Weight for the base of a tall indoor robot, which also spaces its caster bridges from the chassis.

- Datum: chassis top, under the middle of a bridge; y toward the drive axle.
- The bridge is 45 wide along y. Its underside must stand 30 above the chassis.
- M6 screws pass from the chassis into the bridge at y ±13.
- Two pieces stand side by side under the front bridge, one under the rear bridge. A fourth lies crosswise on the rear bridge, between two posts with 96 of room, on the same screw spacing.
- Under the rear bridge, two casters sweep circles of 35 radius, 52 to either side.
- At the front, a 14 mm shaft crosses at y 52.
- Each should weigh nearly half a kilogram.
- It passes on the casters' load, up to 200 N from a foot.
- Dry, indoors; 200 a year.

All four places can take one block if it fits the tightest of each. The height is given: 30 mm between chassis and bridge. Between the rear casters there are 2 × (52 − 35) = 34 mm, so the block is 30 wide and clears each by 2. That makes a square section, which is sawn from bar and needs only two holes drilled in a jig.

The length of 70 mm brings it to 0.48 kg in steel. A block centred under the bridge would stick out equally both ways. I move it 8 mm toward the axle instead, so it ends at y 43, 2 mm short of the shaft's surface. The holes therefore lie off the block's middle, at 26 mm pitch and 6.6 mm wide for M6.

On the 30 x 45 face under the bridge, a load of 200 N is 0.15 MPa, so strength decides nothing here.

The part in OpenSCAD (millimetres):

```openscad
// Ballast. Carries a caster bridge, whose middle is over the origin. Two at each end bring the robot's weight over its axle.

$fn = 96;

SIDES = [1, -1];
CLEAR_M6 = 6.6;  // clearance hole, ISO 273
WALL = 3;
SKIRT_Z = 20;
CHASSIS_Z = SKIRT_Z + WALL;
CHASSIS_T = 4;
SOLE = CHASSIS_Z + CHASSIS_T;
CASTER_H = 57;
BRIDGE_HOLES = 26;
WEIGHT = [30, 70, CASTER_H - SOLE];
WEIGHT_BACK = 8;
eps = 0.01;

module weight() {
    difference() {
        translate([-WEIGHT.x / 2, WEIGHT_BACK - WEIGHT.y / 2, 0])
            cube(WEIGHT);
        for (side = SIDES)
            translate([0, side * BRIDGE_HOLES / 2, -eps])
                cylinder(d = CLEAR_M6, h = WEIGHT.z + 2 * eps);
    }
}

weight();
```
